On a robot joint this ring turns around 38 crossed rollers, 4 mm in diameter and 3.9 mm long, on a 50 mm circle. It bears 1,000 N with 74 N m of tilt. Heights start at the customer's seat, which has a 70 mm pilot; the rollers' plane is at 9 mm. A 58 × 5 mm lip seal sits flush with the seat. At 14.3 mm a thin gear's flange is clamped on by a cover, whose skirt, 70 mm in bore, fits over the ring down to 11.5 mm. Inside 54 mm the gear's diaphragm flexes and must not touch, and a 55 × 1.2 mm O-ring seals the joint. Eight M3 screws pass on a 64 mm circle from 22.5 degrees, and on the same circle two M3 cover screws end in the ring at 0 and 180 degrees. The rollers go in last, radially at 90 degrees. A 6 mm plug closes that way; its 90 degree cone starts on a 68 mm circle. A 3 × 16 mm pin on a 63 mm circle locks it and stands 3.5 mm proud. Quantity: 3,000 a year.

A whole ring keeps its preload whatever the screws do, so the rollers enter through one 6 mm hole, which passes a tilted roller of 5.6 mm. The ring is forged from 100Cr6, turned, drilled and tapped. The raceway alone is then induction hardened, and it is ground with the plug pinned in, so the track has no step.

The track is a 90 degree vee with a 1.1 mm relief at the root. Between that root and the eight screw holes 2.4 mm of steel remains.

The pin's hole is a press fit for 12.5 mm and then narrows to 2.5 mm. The step leaves the pin 3.5 mm proud, and a punch from below drives it out. On the flange face a recess of 54.5 mm, 0.3 mm deep, keeps the steel off the moving diaphragm. The O-ring groove beside it is 0.9 mm deep and squeezes the cord by a quarter.

CAD program (CadQuery, mm):

```python
"""Outer ring. Origin on the mounting face, at the seal's side."""

import math
import cadquery as cq

PILOT_PLAY = 0.005  # off the ring's outside, which is ground to match the measured bore of the cover's skirt
PRESS = 0.01  # off the pin's hole, for a press fit
EDGE = 0.3
ROOT_R = 0.5  # inside corners of hardened pieces
DRILL_POINT = 118
M3, M3_PITCH, M3_CLEAR = 3, 0.5, 3.5
MAIN_SEAL_OD, MAIN_SEAL_W = 58, 5  # lip seal 49 x 58 x 5
FLANGE_ORING = (55, 1.2)
SQUEEZE = 0.25
PIN_D = 3
PIN_PCD = 63
PIN_SEAT_DEPTH, PIN_VENT_D = 12.5, 2.5  # it stops on a step, and is driven out from below
FLANGE_PCD, FLANGE_HOLES, COVER_SCREWS = 64, 8, 2
FLANGE_ANGLES = [(k + 0.5) * 360 / FLANGE_HOLES for k in range(FLANGE_HOLES)]
COVER_SCREW_ANGLES = [k * 360 / COVER_SCREWS for k in range(COVER_SCREWS)]
FLANGE_GROOVE_ID, FLANGE_GROOVE_OD, FLANGE_GROOVE_DEPTH = 55.5, 58.7, (1 - SQUEEZE) * FLANGE_ORING[1]
OUTER_D, OUTER_W = 70, 14.3
OUTER_BORE = 50
OUTER_RECESS_D, OUTER_RECESS_H = 54.5, 0.3  # leaves the diaphragm free to flex
INNER_BORE = 38
ROLLER_PCD = 50
ROLLER_D = 4
RACE_H = 9  # roller circle above the outer ring's lower face
RACE_HALF = ROLLER_D / math.sqrt(2)  # half the diagonal of the square raceway: no play, and rollers 0.002 over size preload it
RELIEF_W = 1.1  # wheel run-out and grease channel at the root of each vee
THREAD_DEPTH, THREAD_DRILL_DEPTH = 5, 6.5  # M3, for the cover screws
PLUG_D = 6
PLUG_ANGLE = 90
PLUG_SEAT_PCD = 68


def polar(d, angle):
    """The point at that angle on a circle of diameter d."""
    return d / 2 * math.cos(math.radians(angle)), d / 2 * math.sin(math.radians(angle))


def bolt_circle(d, angles):
    return [polar(d, a) for a in angles]


def turned(*corners):
    """Turned piece, from (diameter, height) corners."""
    return (
        cq.Workplane("XZ")
        .polyline([(d / 2, z) for d, z in corners])
        .close()
        .revolve(360, (0, 0, 0), (0, 1, 0))
    )


def rims(body, *corners):
    """The circular edges about the axis at those (diameter, height) corners."""
    return body.edges("%CIRCLE").filter(
        lambda e: any(abs(e.radius() - d / 2) + (e.arcCenter() - cq.Vector(0, 0, z)).Length < 1e-4 for d, z in corners)
    )


def point_length(d):
    return d / 2 / math.tan(math.radians(DRILL_POINT / 2))


def stepped_hole(d, depth, core, drill_depth):
    """Cutter for a blind hole down from z = 0 that is drilled to the core's size, then tapped or reamed to d."""
    return turned((0, 0), (d, 0), (d, -depth), (core, -depth), (core, -drill_depth),
                  (0, -drill_depth - point_length(core)))


def tapped_hole(d, pitch, thread_depth, drill_depth):
    return stepped_hole(d, thread_depth, d - pitch, drill_depth)


def raceway(face_d, z, side):
    """Corners of a 90 degree raceway with its relief, from below to above; side is 1 in the outer ring, -1 in the inner."""
    root_d = ROLLER_PCD + side * 2 * RACE_HALF
    relief_d, mouth = root_d - side * RELIEF_W, abs(root_d - face_d) / 2
    return [(face_d, z - mouth), (relief_d, z - RELIEF_W / 2), (root_d, z - RELIEF_W / 2),
            (root_d, z + RELIEF_W / 2), (relief_d, z + RELIEF_W / 2), (face_d, z + mouth)]


outside = OUTER_D - PILOT_PLAY
ring = turned(
    (outside, OUTER_W), (outside, 0), (MAIN_SEAL_OD, 0), (MAIN_SEAL_OD, MAIN_SEAL_W), (OUTER_BORE, MAIN_SEAL_W),
    *raceway(OUTER_BORE, RACE_H, 1), (OUTER_BORE, OUTER_W - OUTER_RECESS_H),
    (OUTER_RECESS_D - 2 * OUTER_RECESS_H, OUTER_W - OUTER_RECESS_H), (OUTER_RECESS_D, OUTER_W))
ring = rims(ring, (outside, 0), (outside, OUTER_W), (MAIN_SEAL_OD, 0), (OUTER_BORE, MAIN_SEAL_W)).chamfer(EDGE)
ring = rims(ring, (MAIN_SEAL_OD, MAIN_SEAL_W)).fillet(ROOT_R)

top = cq.Workplane("XY", origin=(0, 0, OUTER_W))
plug = cq.Workplane(cq.Plane(
    origin=(*polar(OUTER_D, PLUG_ANGLE), RACE_H), xDir=(0, 0, 1), normal=(*polar(2, PLUG_ANGLE), 0)))

# O-ring groove
ring = ring.cut(top.circle(FLANGE_GROOVE_OD / 2).circle(FLANGE_GROOVE_ID / 2).extrude(-FLANGE_GROOVE_DEPTH))
ring = ring.copyWorkplane(top).pushPoints(bolt_circle(FLANGE_PCD, FLANGE_ANGLES)).hole(M3_CLEAR)
for x, y in bolt_circle(FLANGE_PCD, COVER_SCREW_ANGLES):
    ring = ring.cut(tapped_hole(M3, M3_PITCH, THREAD_DEPTH, THREAD_DRILL_DEPTH).translate((x, y, OUTER_W)))
# the rollers go in here
ring = ring.copyWorkplane(plug).pushPoints([(0, 0)]).cskHole(
    PLUG_D, PLUG_D + OUTER_D - PLUG_SEAT_PCD, 90, depth=(OUTER_D - INNER_BORE) / 2)
ring = ring.copyWorkplane(top).pushPoints(bolt_circle(PIN_PCD, [PLUG_ANGLE])).cboreHole(
    PIN_VENT_D, PIN_D - PRESS, PIN_SEAT_DEPTH)

result = ring
```
